Please design the toothed pulley that stands still on a mask robot's column while the lower link swings 75 degrees each way round it. Its 16 mm AT3 belt (3 mm pitch) drives 40 teeth at the elbow, which must turn back twice the link's angle.

Heights count from the top of the upper shoulder bearing's inner ring, which is 45 mm in bore and about 49 mm outside. The part must also clamp this preloaded pair.

- Column neck: 45 mm, 8 mm high, six M3 threads on a 38.5 mm circle, and midway between two of them a 3 mm pin, standing 4 mm out, that sets the teeth's angle.
- Belt lane: 12 to 29 mm.
- Turning round it: a 58 mm bore up to 3 mm, then screw heads up to 10 mm, on a 69 mm circle.
- Turning inside it: a 29.8 mm shaft, with a 36 mm boss from 20 mm upward. A bridge crosses at 30 mm.

If the hand is blocked, the reach drive's peak of 34 N m comes back through the belt. We need 200 a year and keep no moulds.

Turning the elbow twice as far as the link takes 2 × 40 = 80 teeth. At 3 mm pitch that is 76 mm over the tips, and 34 N m becomes 34/0.0382 = 890 N at the belt.

The body is turned from 6061-T6 on one axis. The tooth grooves end blind against the flange, where a hob could not run out, so they are spark-eroded. Hard anodising protects them from belt wear.

The 49 mm foot presses on the inner ring alone. The bore stops 0.5 mm above the neck's end, so the six screws clamp the bearings and not the neck. Above the foot, a 54 mm waist passes the 58 mm bore with 2 mm all round.

The flange's underside lies at 10.5 mm, 0.5 mm over the link's screw heads. The 7.5 mm web ends at 16 mm, so M3 heads reach 19 mm and the turning boss clears them by 1 mm. A 64 mm recess above gives that boss room and takes out weight.

The model, in CadQuery:

```python
"""Shoulder pulley."""

import math
import cadquery as cq

TOOTH_PITCH = 3
SHAFT_D = 30
PIN_PLAY = 0.02  # a dowel's slip fit
BEARINGS = {"686": (6, 13, 5), "708": (8, 22, 7), "3900": (10, 22, 10), "71803": (17, 26, 5), "71809": (45, 58, 7)}
LOWER_Z = 685
NECK_TOP = 693
NECK_CIRCLE = 38.5
NECK_SHOULDER = 49
NECK_GAP = 0.5  # the shoulder pulley stands off the neck's end, so that its screws clamp the inner rings
NECK_PLAY = 0.1  # lets the shoulder pulley go over the plated neck and its timing pin at once
SHOULDER_TEETH = 80
SHOULDER_WAIST = 54
SHOULDER_RECESS = 64
BELT_FLANGE = (2.5, 1.5)
ARM_TOOTH = (1.5, 1.1, 25)
ARM_PITCH_LINE = 0.2
ARM_TEETH_W = 17
LOWER_BELT_Z = 697
CLEAR = {2: 2.4, 2.5: 2.9, 3: 3.4, 4: 4.5, 5: 5.5, 8: 9}
NECK_SCREW_D, NECK_SCREW_GRIP = 3, 8
TIMING_PIN_D = 3


def arm_tip_d(teeth):
    return teeth * TOOTH_PITCH / math.pi - 2 * ARM_PITCH_LINE


def arm_tooth(root=0):
    """The corners of an AT3 tooth that points toward -x from a belt whose inside lies at x = root."""
    (tip, depth, flank), into = ARM_TOOTH, ARM_PITCH_LINE
    half = tip / 2 + (depth + into) * math.tan(math.radians(flank))
    return [(root - depth, -tip / 2), (root + into, -half), (root + into, half), (root - depth, tip / 2)]


teeth, neck = LOWER_BELT_Z - LOWER_Z, NECK_TOP - LOWER_Z
top, tips = teeth + ARM_TEETH_W, arm_tip_d(SHOULDER_TEETH)
edge = 0.3

# The turned section, with its outer corners broken by edge
shoulder, waist, tip = NECK_SHOULDER / 2, SHOULDER_WAIST / 2, tips / 2
flange, flange_z = tip + BELT_FLANGE[0], teeth - BELT_FLANGE[1]
bore, shaft, recess = (BEARINGS["71809"][0] + NECK_PLAY) / 2, SHAFT_D / 2 + 1, SHOULDER_RECESS / 2
web_z, seat_z = neck + NECK_GAP, neck + NECK_SCREW_GRIP

body = (
    cq.Workplane("XZ")
    .polyline([
        (bore + edge, 0),
        (shoulder - edge, 0), (shoulder, edge),
        (shoulder, 1),
        (waist - edge, 1), (waist, 1 + edge),
        (waist, flange_z),
        (flange - edge, flange_z), (flange, flange_z + edge),
        (flange, teeth - edge), (flange - edge, teeth),
        (tip, teeth),
        (tip, top - edge), (tip - edge, top),
        (recess + edge, top), (recess, top - edge),
        (recess, seat_z),
        (shaft + edge, seat_z), (shaft, seat_z - edge),
        (shaft, web_z + edge), (shaft + edge, web_z),
        (bore, web_z),
        (bore, edge),
    ])
    .close()
    .revolve(360, (0, 0, 0), (0, 1, 0))
)

# Belt grooves
groove = cq.Workplane("XY").polyline(arm_tooth()).close().extrude(ARM_TEETH_W).val()
grooves = (
    cq.Workplane("XY", origin=(0, 0, teeth))
    .polarArray(tips / 2, 180 / SHOULDER_TEETH, 360, SHOULDER_TEETH)
    .eachpoint(lambda loc: groove.moved(loc), True)
)

# Clearance holes for the neck screws, and a reamed hole that slips over the timing pin
screw_holes = (
    cq.Workplane("XY", origin=(0, 0, neck))
    .polarArray(NECK_CIRCLE / 2, 0, 360, 6)
    .circle(CLEAR[NECK_SCREW_D] / 2)
    .extrude(NECK_SCREW_GRIP)
)
pin_hole = (
    cq.Workplane("XY", origin=(0, 0, neck))
    .center(0, NECK_CIRCLE / 2)
    .circle((TIMING_PIN_D + PIN_PLAY) / 2)
    .extrude(NECK_SCREW_GRIP)
)

result = body.cut(grooves).cut(screw_holes).cut(pin_hole)
```
